Sixteen tubes in a magnetic bench rack need guiding upright by a cover whose top wipes clean with alcohol and has no fasteners showing. Taking the centre of its underside as datum (y rearwards, mm), tubes 12 to 12.4 across stand at y = -13.5 and tubes 16.9 to 17 across at y = 11.5, both at x = ±12, ±36, ±60 and ±84; it rests on a body 234x50 with R6 corners, whose end pillars begin at x = ±102.5, and which sends up M4 screws at (±109.75, 0), entering by 6, and 3 mm dowels at (±109.75, 15), standing 4 proud. A knock of 3 N may strike a tube 38 mm above the cover. The yearly need is 500.

Blind threads set the thickness. The screws enter by 6 mm, so I tap 8 mm deep in a hole drilled 9.1 mm, and a 10 mm plate keeps 0.9 mm of unbroken metal above it. The same 10 mm gives a knocked tube a broad face to bear on.

The holes are 12.8 and 17.4 mm, which leaves 0.4 to 0.8 mm of play, and each has a 0.8 mm lead-in to catch the tip. Both dowel holes are 5.5 mm deep; the left one is round, 3.05 mm, and the right one a slot 4 mm long, so a small error in the dowels' distance doesn't jam the plate.

Flat bar of 6061-T6 is milled from below, then from above, and anodised blue to stand wiping. The ends match the body's outline. Between them the plate narrows to 43.5 mm, through steps with 6 mm radii that a 12 mm cutter can leave. The rim beside the large holes is only 1.55 mm, and 0.25 mm between the chamfers on top.

The part in CadQuery (millimetres):

```python
"""Top plate."""

import cadquery as cq

LENGTH, WIDTH, CORNER_R = 234, 50, 6
EDGE = 0.5  # broken edges
PLACES, PITCH = 8, 24
SMALL_Y, SMALL_D = -13.5, 12.8  # 12x75 hole
LARGE_Y, LARGE_D = 11.5, 17.4  # tube 15 hole
PLACE_X = [(i - (PLACES - 1) / 2) * PITCH for i in range(PLACES)]
PLATE_T, LEAD_IN = 10, 0.8
WAIST, WAIST_LENGTH, STEP_RUN, STEP_R = 43.5, 190, 5, 6
WINDOW = 205
PILLAR_X = (LENGTH + WINDOW) / 4
SCREW_D = 4
TAP_DRILL, TAP_DEPTH, TAP_DRILL_DEPTH = 3.3, 8, 9.1  # flat floor; a bottoming tap leaves 6.6 of full thread
DOWEL_L = 12
DOWEL_IN = 8
DOWEL_Y = 15
DOWEL_SLIP, DOWEL_ROOM = 3.05, 1.5  # the plate's holes and their depth past the pin
DOWEL_SLOT = 4  # the plate's right-hand hole is a slot, which takes up errors of distance
SCREWS = [(side * PILLAR_X, 0) for side in (-1, 1)]
DOWELS = [(side * PILLAR_X, DOWEL_Y) for side in (-1, 1)]


def row(y):
    """The eight places of one row."""
    return [(x, y) for x in PLACE_X]


def plate_blank():
    """The top plate without its holes, stepped in between the pillars."""
    step = WAIST_LENGTH / 2
    blank = (
        cq.Workplane("XY")
        .box(LENGTH, WIDTH, PLATE_T, centered=(True, True, False))
        .edges("|Z")
        .fillet(CORNER_R)
    )
    for side in (-1, 1):
        inner, outer = side * WAIST / 2, side * WIDTH / 2
        blank = blank.cut(
            cq.Workplane("XY")
            .polyline([(-step, inner), (step, inner), (step + STEP_RUN, outer), (-step - STEP_RUN, outer)])
            .close()
            .extrude(PLATE_T)
        )
    return blank.edges("|Z").filter(lambda e: abs(e.Center().x) < WINDOW / 2).fillet(STEP_R)


plate = plate_blank().faces(">Z").edges().chamfer(EDGE)
for y, d in ((SMALL_Y, SMALL_D), (LARGE_Y, LARGE_D)):
    plate = (
        plate.faces(">Z")
        .workplane(origin=(0, 0, PLATE_T))
        .pushPoints(row(y))
        .cskHole(d, d + 2 * LEAD_IN, 90)
    )

# Blind holes, from below
for d, depth in ((SCREW_D, TAP_DEPTH), (TAP_DRILL, TAP_DRILL_DEPTH)):
    plate = plate.cut(cq.Workplane("XY").pushPoints(SCREWS).circle(d / 2).extrude(depth))
plate = plate.cut(
    cq.Workplane("XY")
    .moveTo(*DOWELS[0])
    .circle(DOWEL_SLIP / 2)
    .moveTo(*DOWELS[1])
    .slot2D(DOWEL_SLOT, DOWEL_SLIP)
    .extrude(DOWEL_L - DOWEL_IN + DOWEL_ROOM)
)

result = plate
```
